We need 300 a year of the straight middle section of a diffusion pump's vacuum body. It links the casing above to the boiler below and lets the pumped gas out sideways. Heights count from the boiler's upper edge.

- Boiler edge at 0 and casing edge at 126 mm: both 150 mm inside, 153 mm outside, stainless 304.
- Gas duct: its end is shaped to a 153 mm cylinder, with its axis at 58 mm. Where it meets this part, the duct's bore is 77.4 mm high and about 81 mm wide.
- A jet stack up to 145.4 mm in diameter is lowered through from above.
- A 6 mm copper cooling tube lies against the outside above 85 mm and needs close contact.
- Load: vacuum inside, 1 bar outside.
- Silicone oil condenses on the inside and must run down freely. The vapour arrives at up to 240 °C.

This is a plain cylinder with one hole, so I roll it from 304 sheet and weld one seam. The seam is dressed flush, because the cooling tube must lie on the outside and oil must run down the inside.

The sheet is 1.5 mm thick. That matches both neighbouring edges, so the butt welds join equal sections with no ledge. One bar outside gives a hoop stress of only 0.1 × 76.5 / 1.5 = 5 MPa. Buckling is what limits a thin wall under vacuum: with E = 180 000 MPa at 240 °C, even an endlessly long plain tube of this section would cave in only at 2 × 180 000 / (1 − 0.3²) × (1.5 / 151.5)³ = 0.38 MPa, or 3.8 bar. The duct, welded all round, stiffens the edge of the port. The 150 mm bore leaves the jet stack 2.3 mm a side on its way down.

The side port is a 77 mm circle, centred 58 mm above the lower end. It is 0.2 mm smaller than the duct's bore at top and bottom, taken per side, and about 2 mm smaller at the flanks. The duct's whole edge therefore lands on metal and can be welded from outside. I cut the port after rolling, since a blank with a hole this large would bend unevenly beside it.

CAD program (CadQuery, mm):

```python
"""Barrel."""

import cadquery as cq

BORE = 150
WALL = 1.5
R_IN, R_OUT = BORE / 2, BORE / 2 + WALL
BARREL_TOP = 236
BOILER_TOP = 110
FORE_Z = 168
PORT_D = 77

port = (
    cq.Workplane("YZ", origin=(0, 0, FORE_Z - BOILER_TOP))
    .circle(PORT_D / 2)
    .extrude(BORE)
)

result = (
    cq.Workplane("XY")
    .circle(R_OUT)
    .circle(R_IN)
    .extrude(BARREL_TOP - BOILER_TOP)
    .cut(port)
)
```
